Design the piece that caps the front end of a stator tooth and carries the coil's turns over it, at 200 V and class F temperatures. From the shaft axis and the stack's end face: the tooth is 11.6 mm wide with its yoke starting at 53.5 mm, and has 2 mm holes on its centreline at 48.5 and 56; slot liners 0.25 thick lie on both flanks and stand 3 mm out of the stack; the coil, eight rows by five layers of 1.07 mm wire, lies from 44.45 to 53.25 and its end turns rise to 10 mm. A rotor of 41.3 radius turns inside, the housing leaves radius 58 and 14 mm of height, and the next tooth's piece begins at 15° on either side. Twelve go into each motor, 360,000 a year.

The shape has to guide wire in exact rows, insulate, and stay stiff when hot, so I mould it in PPS with 40 % glass.

The foot is 3 high and as wide as the tooth between its cheeks, so the liners lap its flanks. Above it the saddle widens to 12.1, level with the liners' outer faces, and the wire passes from one to the other without a step. Its edges have a 1.5 radius to bend the wire round.

Cheeks 1.9 thick stand 9.3 apart and hold the eight rows, which take 8.8. They rise to 10.5, just above the last layer. The yoke-side cheek is in two halves.

A 7 mm square recess in the saddle fills with heat-conducting varnish under the coil. Two pegs 1.8 across drop into the tooth's holes and place the piece until the coil binds it.

The part in CadQuery (millimetres):

```python
"""Front insulator."""

import cadquery as cq

DRAFT = 1
BORE_R = 60.5
TOOTH_W = 11.6
SLOT_X = 53.5
PEG_D = 2
PEG_X = (48.5, 56)
LINER_T = 0.25
LINER_LAP = 3
WIRE_PITCH = 1.1
ROWS = 8
SADDLE_R = 1.5
COIL_OUT_X = SLOT_X - LINER_T
COIL_IN_X = COIL_OUT_X - ROWS * WIRE_PITCH
CHEEK_T = 1.9
CHEEK_H = 10.5
CHEEK_X = COIL_IN_X - LINER_T
CHEEK_Y = 12.5
RECESS = 7

half, top, inner = TOOTH_W / 2 + LINER_T, LINER_LAP + SADDLE_R, CHEEK_X - CHEEK_T

foot = [(inner, 10), (CHEEK_X, 10), (CHEEK_X, TOOTH_W / 2), (SLOT_X, TOOTH_W / 2), (SLOT_X, CHEEK_Y), (BORE_R, CHEEK_Y)]
base = (
    cq.Workplane("XY")
    .polyline(foot + [(x, -y) for x, y in foot[::-1]])
    .close()
    .extrude(LINER_LAP)
    .edges("|Z")
    .filter(lambda e: abs(e.Center().y) < half)
    .fillet(0.5)
    .intersect(cq.Workplane("XY").circle(PEG_X[1] + 1.5).extrude(LINER_LAP))
)

saddle_length = SLOT_X - COIL_IN_X + 0.5
saddle_plane = cq.Workplane("YZ", origin=(COIL_IN_X - 0.5, 0, LINER_LAP))
saddle = (
    saddle_plane
    .placeSketch(cq.Sketch().rect(2 * half, 2 * SADDLE_R + 0.02).vertices().fillet(SADDLE_R))
    .extrude(saddle_length)
    .intersect(saddle_plane.center(0, SADDLE_R / 2).rect(3 * half, SADDLE_R).extrude(saddle_length))
)

# recess for heat-conducting varnish
recess = (
    cq.Workplane("XY", origin=((COIL_IN_X + COIL_OUT_X) / 2, 0, top))
    .placeSketch(cq.Sketch().rect(RECESS, RECESS).vertices().fillet(1))
    .extrude(1.8 - top, taper=DRAFT)
)

inner_cheek = (
    cq.Workplane("XY", origin=(inner + CHEEK_T / 2, 0, LINER_LAP))
    .rect(CHEEK_T, 20)
    .extrude(CHEEK_H - LINER_LAP, taper=DRAFT)
)
outer_cheeks = (
    cq.Workplane("XY", origin=(0, 0, LINER_LAP))
    .pushPoints([(SLOT_X + CHEEK_T / 2, side * (CHEEK_Y + half + 0.3) / 2) for side in (-1, 1)])
    .rect(CHEEK_T, CHEEK_Y - half - 0.3)
    .extrude(CHEEK_H - LINER_LAP, taper=DRAFT)
)

pegs = (
    cq.Workplane("XY")
    .pushPoints([(x, 0) for x in PEG_X])
    .circle(PEG_D / 2 - 0.1)
    .extrude(-2.5)
    .faces("<Z")
    .edges()
    .chamfer(0.3)
)

result = base.union(saddle).cut(recess).union(inner_cheek).union(outer_cheeks).union(pegs)
```
